Safety fence panels close off a robot cell. Each has two upright stiles, two rails of 35 mm square tube welded between them, and wire mesh on one face. Design the stile.

- Panel from 130 to 2,000 mm above the floor.
- The stile stands flat against a post or a welded lug. Both have M8 threads at 450 and 1,250 mm above the floor, pointing into the panel's edge.
- The screws are M8 × 16 socket heads, 13 mm across. Nothing may stand between stile and post.
- A push of 300 N at the top corner must not bend it for good.
- Indoors, painted. Sixty a year, all alike, so that any panel side takes any stile.

The screws are short and the stile lies flat on the post, so the heads have to sit inside the tube. At each screw height a 9 mm hole goes right through, and the wall on the panel side is opened to 16 mm. Head and key pass through that opening, and the head clamps only the wall next to the post. With 2 mm of wall, 14 mm of a 16 mm screw is left for the thread.

The tube is 35 × 35 × 2 in S355, flush with the rails, and 1,870 mm long. The holes lie 320 and 1,120 mm from its lower end.

Above the upper screw 750 mm stand free. A push of 300 N makes 225 Nm there, about 88 MPa. The holes are in the side walls, near the neutral axis for this push, so they cost little strength.

Sawing and drilling suffice. Turned end for end, the stile would not fit, so the two sides of a panel use it rotated about its length.

The model, in CadQuery:

```python
"""Fence stile, lying along x; x = 0 is its lower end, 130 above the floor, and +z faces into the panel."""

import cadquery as cq

CLEARANCE = {4: 4.5, 6: 6.6, 8: 9, 10: 11, 12: 13.5, 16: 17.5, 20: 22}  # ISO 273, medium

FENCE_H, FENCE_GAP, FENCE_TUBE = 2000, 130, 35
FENCE_BOLT_Z, FENCE_ACCESS = (450, 1250), 16
STILE_WALL, STILE_LENGTH = 2, FENCE_H - FENCE_GAP
FENCE_STILE_HOLES = [(z - FENCE_GAP, 0) for z in FENCE_BOLT_Z]


def profile(size, radius):
    """Square bar with rounded corners, along x."""
    return cq.Workplane("YZ").rect(size, size).extrude(STILE_LENGTH).edges("|X").fillet(radius)


tube = profile(FENCE_TUBE, 2 * STILE_WALL).cut(profile(FENCE_TUBE - 2 * STILE_WALL, STILE_WALL))

result = (
    tube.copyWorkplane(cq.Workplane("XY", origin=(0, 0, FENCE_TUBE / 2)))
    .pushPoints(FENCE_STILE_HOLES)
    .hole(CLEARANCE[8], FENCE_TUBE)
    .pushPoints(FENCE_STILE_HOLES)
    .hole(FENCE_ACCESS, STILE_WALL)
)
```
